- A gear for the middle of a small toy gearbox, 3.4:1 in and 3.4:1 out.
- It turns on a fixed 2 mm steel pin. Measure z along the pin; the case boss below it has its face at z −0.15.
- Driver: acetal, 10 teeth, module 0.5, shift +0.3, 11 mm away, z 2.75 to 5.8. Above z 5.8 the driver has a disc of 8.8 mm radius.
- Driven wheel: acetal, 34 teeth, module 0.5, shift −0.3, 11 mm away, z 0 to 2.4.
- Cover: boss face at z 8.35, and two 2.2 mm pegs ending at z 5.45, 4 mm from the pin, which may keep the gear in place.
- Up to 17 mN m when the toy jams; 735 rpm in normal running; greased, indoors.
- Needed: 200,000 a year.

With acetal on both sides, PA6 is the natural partner. Centres of 11 mm at module 0.5 mean 44 teeth a pair, so I need a 34-tooth wheel to meet the driver and a 10-tooth pinion to drive the next wheel. The shifts are −0.3 and +0.3: they strengthen the small pinion and keep the standard centres. A jam puts 17 / 2.5 = 6.8 N on the pinion's teeth.

The pinion fills z 0 to 2.9 and the wheel z 2.9 to 5.3, which leaves 0.15 mm to the cover's pegs. Those pegs hold the gear by its web, so the hub's end need not run on anything. I stop it at z 7.6, 0.75 mm short of the cover, and gate the gear there: filling round the bore helps it run true, and a gate mark rubs nowhere.

The driver's disc comes within 2.2 mm of the pin's axis, so the hub is only 3.9 mm across. The bore is 2.1 mm, for a greased running fit.

CAD program (FreeCAD, mm):

```python
"""Middle gear."""

import math
import FreeCAD as App
import Part
from FreeCAD import Vector

GATE_ROOM = 0.6  # left free for the vestige of a gate
PIN_RUN = 2.1
MODULE, SHIFT, BACKLASH = 0.5, 0.3, 0.1
Z_PINION = 10
Z_WHEEL = 34
GEAR_X = 37.8
GEAR_STEP = 2.9
GEAR_W = 2.4
HUB_D = 3.9
HUB_END = 46

PRESSURE = math.radians(20)


def half_tooth(teeth, shift, radius):
    """Half the angle of an involute tooth at that radius."""
    pitch, involute = MODULE * teeth / 2, lambda a: math.tan(a) - a
    thick = MODULE * (math.pi / 2 + 2 * shift * math.tan(PRESSURE)) - BACKLASH / 2
    return thick / 2 / pitch + involute(PRESSURE) - involute(math.acos(min(1, pitch * math.cos(PRESSURE) / radius)))


def spur(teeth, shift, start, end):
    """A toothed wheel with its first tooth on +x."""
    pitch = MODULE * teeth / 2
    tip, root = pitch + MODULE * (1 + shift), pitch - MODULE * (1.25 - shift)
    foot = max(root, pitch * math.cos(PRESSURE))

    def flank(k, side, r):
        angle = 2 * math.pi * k / teeth + side * half_tooth(teeth, shift, r)
        return Vector(r * math.cos(angle), r * math.sin(angle), start)

    edges = []
    for k in range(teeth):
        if foot > root:
            edges.append(Part.makeLine(flank(k, -1, root), flank(k, -1, foot)))
        edges.append(Part.Arc(*[flank(k, -1, r) for r in (foot, (foot + tip) / 2, tip)]).toShape())
        edges.append(Part.makeLine(flank(k, -1, tip), flank(k, 1, tip)))
        edges.append(Part.Arc(*[flank(k, 1, r) for r in (tip, (foot + tip) / 2, foot)]).toShape())
        if foot > root:
            edges.append(Part.makeLine(flank(k, 1, foot), flank(k, 1, root)))
        edges.append(Part.makeLine(flank(k, 1, root), flank(k + 1, -1, root)))
    return Part.Face(Part.Wire(edges)).extrude(Vector(0, 0, end - start))


def make_middle_gear():
    step, top = GEAR_STEP, HUB_END - GATE_ROOM - GEAR_X
    pinion = spur(Z_PINION, SHIFT, 0, step)
    wheel = spur(Z_WHEEL, -SHIFT, step, step + GEAR_W)
    hub = Part.makeCylinder(HUB_D / 2, top - step - GEAR_W, Vector(0, 0, step + GEAR_W))
    bore = Part.makeCylinder(PIN_RUN / 2, top)
    return pinion.multiFuse([wheel, hub]).cut(bore).removeSplitter()


result = make_middle_gear()
Part.show(result)
```
